We need the upper housing of a turbo pump, with its inlet flange. Heights are from the pump's underside.

The inlet is CF63 with its face at z 144.5; it is baked at 120 °C. The mating flange's eight M8 bolts reach 21 mm below that face. At the bottom it stands on the pump body at z 64.5, over a 74.95 mm land with a 72 x 2 O-ring at z 66 to 68.7. Six M4 screws come up from below on an 82 mm circle, first at 36.5° anticlockwise from the outlet, seen from the inlet, and end at z 71.5. A seized rotor puts 1.9 kN sideways on each.

Inside is a stator stack 74.8 mm across, up to z 137.7, with a 71 mm collar up to z 139.6 and, round that, a wave spring that gives 150 N at 2.3 mm; the rotor is 67.2 mm across. A vent screw, M5x0.5 with a 6 x 1.5 O-ring, goes in opposite the outlet at z 80.5. The lathe can't groove end faces. 500 a year.

A copper gasket needs a hard knife edge that survives baking, so this is 304L, turned from hollow bar. The knife is milled in rings, because the lathe can't groove a face.

The 75 mm bore takes the stack and ends in a ledge at z 140, which leaves the spring its 2.3 mm. Above it the bore is 68 mm, just wider than the rotor. At the bottom edge the bore opens to 76 mm, to lead it over the O-ring.

The wall is 2.5 mm below the flange. Its 80 mm outside lets the M8 bolt ends, which come through the tapped flange, pass 2 mm clear. Round the foot it thickens to a 92 mm band, because the M4 threads and the vent screw need metal there; 7 mm of each M4 screw is engaged. The vent screw seals in a flat-bottomed spotface, as an O-ring can't seat on the round band.

The part in build123d (millimetres):

```python
"""Envelope."""

from math import radians, tan
from build123d import *

CUT = Mode.SUBTRACT
PITCH = {3: 0.5, 4: 0.7, 5: 0.8, 6: 1, 8: 1.25}
CF_D, CF_T, CF_CIRCLE, CF_WALL, CF_KNIFE = 114, 17.5, 92.2, 82.5, 77.2  # CF63, ISO 3669
CF_TIP, CF_FLOOR, CF_SLOPE, LEAK_GROOVE = 0.65, 1.2, tan(radians(20)), (2.5, 0.6)
SQUEEZED = 0.75  # depth of an O-ring's seat, in cords
TURBO_H = 144.5
BODY_H = 64.5
BODY_TOP = 78
BAND_D, BAND_TOP, BAND_GROOVE, ENVELOPE_D = 92, 88, (91, 68.5, 70), 80
VENT_Z = 80.5
VENT_SEAT = 45
STACK_D = 75
STACK_BORE = 68
DRAG_STAGES = 4
DRAG_H = 5.5
ROW_PITCH = 8
ROWS = [(12, 12, 25), (20, 20, 25), (28, 24, 22), (36, 26, 19), (44, 28, 17)]  # upward: angle, blades, root radius
SCREW_SEAT = 31.5
DRAG_TOP = BODY_TOP + DRAG_STAGES * DRAG_H
STACK_TOP = DRAG_TOP + len(ROWS) * ROW_PITCH


def radial(angle, r, z):
    return Rot(0, 0, angle) * Pos(r, 0, z) * Rot(0, 90, 0)


def around(d, count, start=0, z=0):
    return [Rot(0, 0, start + 360 / count * k) * Pos(d / 2, 0, z) for k in range(count)]


FLIP = Rot(180, 0, 0)
ENVELOPE_SCREWS = [p * FLIP for p in around(82, 6, 36.5, SCREW_SEAT)]  # they hold a rotor crash
VENT = radial(180, VENT_SEAT, VENT_Z)
CF_HOLES = around(CF_CIRCLE, 8, 22.5)


def rod(d, z0, z1, mode=Mode.ADD):
    with Locations((0, 0, (z0 + z1) / 2)):
        Cylinder(d / 2, abs(z1 - z0), mode=mode)


def bore(d, z0, z1):
    rod(d, z0, z1, CUT)


def slab(dx, dy, z0, z1, x=0, y=0, mode=Mode.ADD):
    with Locations((x, y, (z0 + z1) / 2)):
        Box(dx, dy, abs(z1 - z0), mode=mode)


def turned(*points, mode=Mode.ADD):
    """Revolves a half section given as (diameter, z)."""
    with BuildSketch(Plane.XZ) as half:
        Polygon(*[(d / 2, z) for d, z in points], align=None)
    revolve(half.sketch, Axis.Z, mode=mode)


def groove(d, z0, z1, outside=100):
    turned((d, z0), (outside, z0), (outside, z1), (d, z1), mode=CUT)


def tapped(d, depth):
    bore(d, -depth, 0)
    bore(round(d - PITCH[d], 1), -depth - 3 * PITCH[d], 0)


def ring_seat(d, cord):
    """Diameter and depth of the recess for a face O-ring round a hole."""
    return d + 2 * cord + 1.2, SQUEEZED * cord


def knife_edge(face, way):
    """CF63 gasket recess and leak-test grooves in a face that looks up (1) or down (-1)."""
    root = CF_TIP + (CF_WALL - 2 - CF_KNIFE) / 2 * CF_SLOPE  # the flank ends in a flat one cutter wide
    section = [(0, 0), (CF_WALL, 0), (CF_WALL, root), (CF_WALL - 2, root), (CF_KNIFE, CF_TIP), (CF_KNIFE - 0.4, CF_FLOOR), (0, CF_FLOOR)]
    turned(*[(d, face - way * deep) for d, deep in section], mode=CUT)
    slab(LEAK_GROOVE[0], CF_D, face, face - way * LEAK_GROOVE[1], mode=CUT)


rim, neck = BODY_H, TURBO_H - CF_T
with BuildPart() as envelope:
    turned((STACK_D + 1, rim), (BAND_D - 1, rim), (BAND_D, rim + 0.5), (BAND_D, BAND_TOP), (ENVELOPE_D, BAND_TOP + 3), (ENVELOPE_D, neck),
           (CF_D - 1.6, neck), (CF_D, neck + 0.8), (CF_D, TURBO_H - 0.8), (CF_D - 1.6, TURBO_H), (STACK_BORE, TURBO_H),
           (STACK_BORE, STACK_TOP), (STACK_D, STACK_TOP), (STACK_D, rim + 1.3))
    with Locations(ENVELOPE_SCREWS), Locations((0, 0, SCREW_SEAT - rim)):
        tapped(4, 8.5)
    knife_edge(TURBO_H, 1)
    with Locations(CF_HOLES):
        bore(8, neck, TURBO_H)
    groove(*BAND_GROOVE)
    with Locations(VENT):
        seat, deep = ring_seat(5, 1.5)
        bore(15, 0, 2)
        bore(seat, -deep, 0)
        bore(5, -6, 0)
        bore(4.5, -9, 0)

result = envelope.part
```
